A sliding door of 330 kg on a hammer mill hangs on three grooved rollers that run on a round rail, and a cross member inside the door's foot must carry the rollers' axles; two doors a mill and 20 mills a year make 40. With the rail's axis as datum, the axles lie 62.5 mm up, at the door's middle and 633 mm to either side, and the rollers' 16 mm bore inner rings, 46 mm long, seat against a plane 23 mm toward the mill. The member joins end plates 1,560 mm apart and has room from 38 to 150 mm up and 50 mm deep behind that plane; where the rail stands high, the middle roller alone may carry the whole 3.24 kN.

All the door's weight passes through this member, from the end plates to three rollers in line. A flat bar on edge is stiff in that direction, so it is a laser-cut plate of S235, 1,560 x 100 x 15 mm, welded between the end plates.

The rollers' rings seat on its face, and their M16 screws go into threads in the plate. The 15 mm thickness takes 14 mm of a 60 mm screw after the 46 mm ring, and no nut has to be held inside the closed door.

The lower edge lies 40 mm above the rail's axis. This leaves 14.5 mm of steel under each thread and keeps the plate clear of the rail. The rest of the height rises above the axles.

The worst case is the whole door on the middle roller. The section through that hole has a modulus of about 18,600 mm³, so 3,240 x 1,560 / 4 / 18,600 = 68 MPa, well below the 235 MPa yield.

The model, in CadQuery:

```python
"""Roller beam.

x runs along the rail from the door's middle, and y up from the underside of the mill's base, so the rail's axis lies at y = RAIL_Z.
The rollers' rings seat on the face z = 15; the mill lies toward -z.
"""

from math import sqrt
import cadquery as cq

BASE_Y = 670  # from the mill's middle to the backs of its base's side channels
CHANNEL_H = 254
CHANNEL_W = 88
RAIL_D = 45
RAIL_Y = 777
RAIL_Z = CHANNEL_H + sqrt((RAIL_D / 2) ** 2 - (RAIL_Y - BASE_Y - CHANNEL_W) ** 2)  # the rail lies on the outer corner of a channel's upper flange
WALL_X = 790
PLATE_T = 10
ROLLER_X = (-633, 0, 633)
ROLLER_ROOT_D = 80
BEAM, BEAM_Z = (15, 100), 306

ROLLER_Z = RAIL_Z + (RAIL_D + ROLLER_ROOT_D) / 2

beam = (
    cq.Workplane("XY")
    .moveTo(0, BEAM_Z + BEAM[1] / 2)
    .rect(2 * (WALL_X - PLATE_T), BEAM[1])
    .pushPoints([(x, ROLLER_Z) for x in ROLLER_X])
    .circle(16 / 2)  # M16
    .extrude(BEAM[0])
)

result = beam
```
